Each leg of a drone is drawn into its socket by a collar that the user turns by hand with about 2 N m, and unscrews for transport; it carries no bending, but must not shake loose. Measured up the strut from the socket's mouth, the socket has an M30 × 1.5 outside thread from 1 to 14.25 mm and a shoulder 33 mm across at 16.5 mm, against which lies an O-ring of 29.5 × 1.5 mm. Below the mouth sits the leg's flange, 28 mm across and 3 mm thick, and below that runs the 23 mm strut. The collar works outdoors from -20 to 50 °C, and 8,000 are needed a year.

The collar works as a union nut. An inner lip catches the flange from below, and the thread draws it against the socket's mouth. With 2 N m the pull is about 2 / (0.2 × 0.03 m) = 330 N, spread over some eight turns of thread, which PA6-GF30 carries easily.

It is moulded, then bored and threaded. A relief 30.3 mm across at the top lets the collar clamp the flange with 1 mm of thread to spare. Its upper end stops 1.1 mm below the shoulder and squeezes the 1.5 mm O-ring there, whose friction keeps it from turning.

The lip's hole is 23.4 mm, so the collar slides freely on the strut. Four inner guides carry that fit down a long skirt and keep the collar straight while its thread is started.

Outside it is 38 mm across, with four grip ribs that stand out further. Four notches are cut in the lower edge.

CAD program (CadQuery, mm):

```python
"""Leg collar. z runs up the strut from where it crosses the skid; the socket's mouth is at z = 231."""

import cadquery as cq

DRAFT = 1


def pads(u0, u1, width, start, end, angle=0, draft=DRAFT):
    """Four rectangles around z, from radius u0 to u1, extruded from start to end, narrowing by their draft."""
    return (
        cq.Workplane("XY", origin=(0, 0, start))
        .polarArray((u0 + u1) / 2, angle, 360, 4)
        .rect(u1 - u0, width)
        .extrude(end - start, taper=draft)
    )


def turned(corners):
    """A round piece, from half its section, as (radius, z)."""
    return cq.Workplane("XZ").polyline(corners).close().revolve(360, (0, 0, 0), (0, 1, 0))


STRUT_D = 23
STRUT_Z = (13, 228)
COLLAR_D, LEG_COLLAR_Z = 38, (214, 246.4)
LEG_THREAD = 30
LEG_PITCH = 1.5
FERRULE_FLANGE = 28
SOCKET_MOUTH = STRUT_Z[1] + 3
SOCKET_SHOULDER = LEG_COLLAR_Z[1] + 1.1  # an O-ring in this gap keeps the collar from shaking loose
LEG_THREAD_Z = (SOCKET_MOUTH + 1, SOCKET_SHOULDER - 1.5 * LEG_PITCH)
COLLAR_RELIEF = (LEG_THREAD + 0.3, LEG_THREAD_Z[1] - 1)  # diameter and floor: the collar clamps the flange with 1 mm of thread to spare


def moulded_leg_collar():
    (low, top), lip = LEG_COLLAR_Z, STRUT_Z[1]
    r, core, hole = COLLAR_D / 2, FERRULE_FLANGE / 2, STRUT_D / 2 + 0.2
    body = turned([(r - 2.6, low), (r - 1.6, low), (r - 0.5, low + 3), (r, top), (core, top), (core - 0.3, lip), (hole, lip), (hole, lip - 3), (r - 3.1, lip - 3)])
    guides = pads(hole, r - 1.8, 1.8, lip - 3, low + 1, angle=45, draft=0.5)  # centres the collar on the strut
    grips = pads(r - 2, r + 1.8, 4, top, low + 3, angle=45)
    notches = pads(r - 5, r + 2, 5, low, low + 8, draft=2)
    return body.union(guides).union(grips).cut(notches)


def collar_bore(thread):
    """As (radius, z), from the top; thread is the diameter at which the thread stands."""
    minor, (relief, floor) = (LEG_THREAD - LEG_PITCH) / 2, COLLAR_RELIEF
    return [(relief / 2, LEG_COLLAR_Z[1]), (relief / 2, floor), (thread / 2, floor), (thread / 2, SOCKET_MOUTH), (minor, SOCKET_MOUTH - 0.01), (minor, STRUT_Z[1])]


bore = turned([(0, LEG_COLLAR_Z[1]), *collar_bore(LEG_THREAD), (0, STRUT_Z[1])])
collar = moulded_leg_collar().cut(bore)

result = collar
```
